A high-voltage coil is wound on a mould core and then cast in epoxy under vacuum. Something must hold the turns off the core and stay in the casting's inner wall.

- Mould core: two half rounds of radius 174, centres 115 apart, joined by flats.
- The first layer of copper must lie at radius 178 all round and not sag while it is wound.
- The copper stack is 750 high, centred in a casting 835 high.
- Resin must soak through it completely; a void would spark at 10 kV.
- The finished wall sees −25 to 155 °C and must not crack as copper and resin expand differently.
- 900 a year.

The wall between core and copper is 4 mm thick, and it has to be spacer and reinforcement at once. Open glass mesh does both. It is wound tight on the mould core until it fills the whole 4 mm, so the copper lies directly on it and is centred without separate distance pieces.

Glass insulates, keeps its strength at 155 °C and holds the resin together where the copper strains it. Its open weave lets resin in under vacuum.

The mesh is 760 high, 5 more than the copper stack at each end, so no turn lies on bare mould. The casting's last 37.5 mm at either end is left free of it. The oblong form needs no tool of its own, because the mould core gives it.

CAD program (FreeCAD, mm):

```python
"""Inner mesh. Wrapped tight on the inner mould to the wall's whole thickness; it centres the sections that are wound on it, and keeps the wall from cracking."""

import FreeCAD as App
import Part
from FreeCAD import Vector

FRONT_C = -45
REAR_C = 70
HV_BORE_R, RESIN_T = 174, 4
MESH_H = 760
SECTION_IN = HV_BORE_R + RESIN_T


def oblong(r):
    front_right, rear_right = Vector(r, FRONT_C, 0), Vector(r, REAR_C, 0)
    front_left, rear_left = Vector(-r, FRONT_C, 0), Vector(-r, REAR_C, 0)
    outline = Part.Wire([
        Part.LineSegment(front_right, rear_right).toShape(),
        Part.Arc(rear_right, Vector(0, REAR_C + r, 0), rear_left).toShape(),
        Part.LineSegment(rear_left, front_left).toShape(),
        Part.Arc(front_left, Vector(0, FRONT_C - r, 0), front_right).toShape(),
    ])
    return Part.Face(outline)


inside = oblong(HV_BORE_R)
outside = oblong(SECTION_IN)
height = MESH_H

coil = outside.extrude(Vector(0, 0, height)).cut(inside.extrude(Vector(0, 0, height)))

result = coil.translated(Vector(0, 0, -height / 2))
Part.show(result)
```
